Please design the rear cross member of a bench robot's floor frame. It lies flat on the bench and carries the robot's only column.

Datum: middle of the underside; x to the rear, y along the member, z up.

- Two side rails, 30 x 30 mm, butt against the front face at y = ±185, z = 15. Each has an M8 thread, 24 deep, in its end.
- The column, 60 x 60 mm, stands on top at x = 0, y = 0, z = 30. Its foot has four M8 threads, 24 deep, at x, y = ±15.
- Corner brackets need M6 fixings on the front face at y = ±150, z = 15, and on top at x = ±15, y = ±70.

The column brings a forward moment of about 20 N m. Nothing may stand below z = 0. Keep within 450 mm along y and 80 mm along x. We need 10 a year.

The brackets' fixings lie on the centre lines of 30 mm squares, so a 30 x 60 slotted profile in 6063-T6 fits: its slots take M6 nuts at every bracket position without drilling. It is sawn to 400 mm, flush with the side rails' outer faces, and its 60 mm width bears the whole column foot.

Four 9 mm holes from below take the column's screws, and two through the 60 mm width take the side rails'. Each is counterbored 14 mm wide and 9.5 deep. That is just past the slot's floor at 9 mm, so the head bears on a flat seat, and an 8 mm head stays 1.5 mm clear of the bench. M8 x 40 and M8 x 70 screws then both enter their threads by 19.5 mm.

The column would tip about its front edge, 45 mm from the rear screws: 20 N m / 0.045 m = 444 N, or 222 N a screw, which is little for M8.

The model, in FreeCAD:

```python
"""Rear rail, along z. Its rear face is at +x, its underside at +y. The origin is the rail's middle, 15 above the brief's datum."""

import FreeCAD as App
import Part
from FreeCAD import Vector

CELL = 30
SLOT_W, SLOT_LIP, SLOT_ROOM, SLOT_WALL, SLOT_DEPTH = 8.2, 2.1, 16.5, 4.8, 9
CORE_D, CORNER_VOID_D, CORNER_VOID_IN, PROFILE_R = 6.8, 3.6, 3.4, 2
FLOOR_RAIL_L = 400
M8_CLEAR = 9
END_SINK_D = 14
END_SINK = 9.5
CORES = [(x, y) for x in (-CELL / 2, CELL / 2) for y in (-CELL / 2, CELL / 2)]
SIDE_RAIL_Y = (FLOOR_RAIL_L - CELL) / 2


def prism(points, length):
    """Polygon in x and y, extruded along z about the middle."""
    corners = [Vector(x, y, -length / 2) for x, y in points]
    return Part.Face(Part.makePolygon(corners + corners[:1])).extrude(Vector(0, 0, length))


def profile(length):
    """Slotted profile of 2 by 1 cells."""
    h = CELL / 2
    floor = SLOT_ROOM / 2 - (SLOT_DEPTH - SLOT_WALL)
    side = [(h + 1, SLOT_W / 2), (h - SLOT_LIP, SLOT_W / 2), (h - SLOT_LIP, SLOT_ROOM / 2), (h - SLOT_WALL, SLOT_ROOM / 2), (h - SLOT_DEPTH, floor)]
    slot = prism(side + [(x, -y) for x, y in reversed(side)], length)
    bay = [(SLOT_DEPTH, floor), (SLOT_WALL, SLOT_ROOM / 2), (SLOT_WALL, h - SLOT_LIP)]  # a quarter of the hollow between two cells
    bay = bay + [(-x, y) for x, y in reversed(bay)]

    body = Part.makeBox(2 * CELL, CELL, length, Vector(-CELL, -h, -length / 2))
    body = body.makeFillet(PROFILE_R, [e for e in body.Edges if e.BoundBox.ZLength > length / 2])

    voids = [prism(bay + [(-x, -y) for x, y in bay], length)]
    for cx, angles in ((-h, (90, 180, 270)), (h, (0, 90, 270))):
        for angle in angles:
            voids.append(slot.rotated(Vector(0, 0, 0), Vector(0, 0, 1), angle).translated(Vector(cx, 0, 0)))
        voids.append(Part.makeCylinder(CORE_D / 2, length, Vector(cx, 0, -length / 2)))
    for sx in (-1, 1):
        for sy in (-1, 1):
            corner = Vector(sx * (CELL - CORNER_VOID_IN), sy * (h - CORNER_VOID_IN), -length / 2)
            voids.append(Part.makeCylinder(CORNER_VOID_D / 2, length, corner))
    return body.cut(voids)


def counterbore_hole(point, direction):
    hole = Part.makeCylinder(M8_CLEAR / 2, 2 * CELL, point, direction)
    return hole.fuse(Part.makeCylinder(END_SINK_D / 2, END_SINK, point, direction))


holes = [counterbore_hole(Vector(CELL, 0, s * SIDE_RAIL_Y), Vector(-1, 0, 0)) for s in (-1, 1)]
holes += [counterbore_hole(Vector(x, CELL / 2, z), Vector(0, -1, 0)) for x, z in CORES]

rail = profile(FLOOR_RAIL_L).cut(holes).removeSplitter()

result = rail
Part.show(result)
```
